Part: the rear wall of the welded cradle under a 2 t welding turntable. Heights count from the tilt axis, widths from the cradle's middle.

It closes the gap between two side plates whose inner faces are at -385 and +385, and it is welded up against the top plate, whose underside is at +25. The side plates end at -95, and nothing may hang below -100.

A motor 174 mm in diameter passes through it, square to the plate, centred at +215 and 155 below the axis. Motor and gearbox are fitted and removed from below as one unit, with at least 15 mm free round the motor.

The worst case is 20 kN at mid-width, up or down, carried across to the side plates. Count on no help from the top plate. 120 a year; painted.

With the motor coming in from below, a closed hole is out: the plate needs a notch that is open at the bottom. I cut an arc of 110 mm radius about the motor's centre, which leaves 23 mm all round. It bites 50 mm into a plate 120 mm high, so 70 mm stays above it.

As a beam between the side plates, the 15 mm plate sees 20 x 770/4 = 3.85 kN m in the middle, or 107 MPa. The notch is worse. About 195 mm from the middle the moment is still 1.9 kN m on a depth of 72 mm, which gives nearly 150 MPa. S355 carries that with a factor above two.

The plate is 770 x 120 mm, laser-cut flat with the notch in the same pass, and its straight edges take the welds.

The part in CadQuery (millimetres):

```python
"""Cradle rear."""

import cadquery as cq

CRADLE_W = 850
CRADLE_TOP = 50
CRADLE_LOW = -95
CRADLE_TOP_T, CRADLE_SIDE_T, CRADLE_END_T = 25, 40, 15
CRADLE_IN = CRADLE_W / 2 - CRADLE_SIDE_T
DECK = CRADLE_TOP - CRADLE_TOP_T
NOTCH_R = 110
WORM_1 = 80
STAGE_AT = 215
OUTPUT_FACE = 100

rear = cq.Workplane("XY", origin=(0, CRADLE_LOW, 0)).box(
    2 * CRADLE_IN, DECK - CRADLE_LOW, CRADLE_END_T, centered=(True, False, False)
)

# the motor passes here
notch = (
    cq.Workplane("XY")
    .moveTo(STAGE_AT, DECK - OUTPUT_FACE - WORM_1)
    .circle(NOTCH_R)
    .extrude(CRADLE_END_T)
)

result = rear.cut(notch)
```
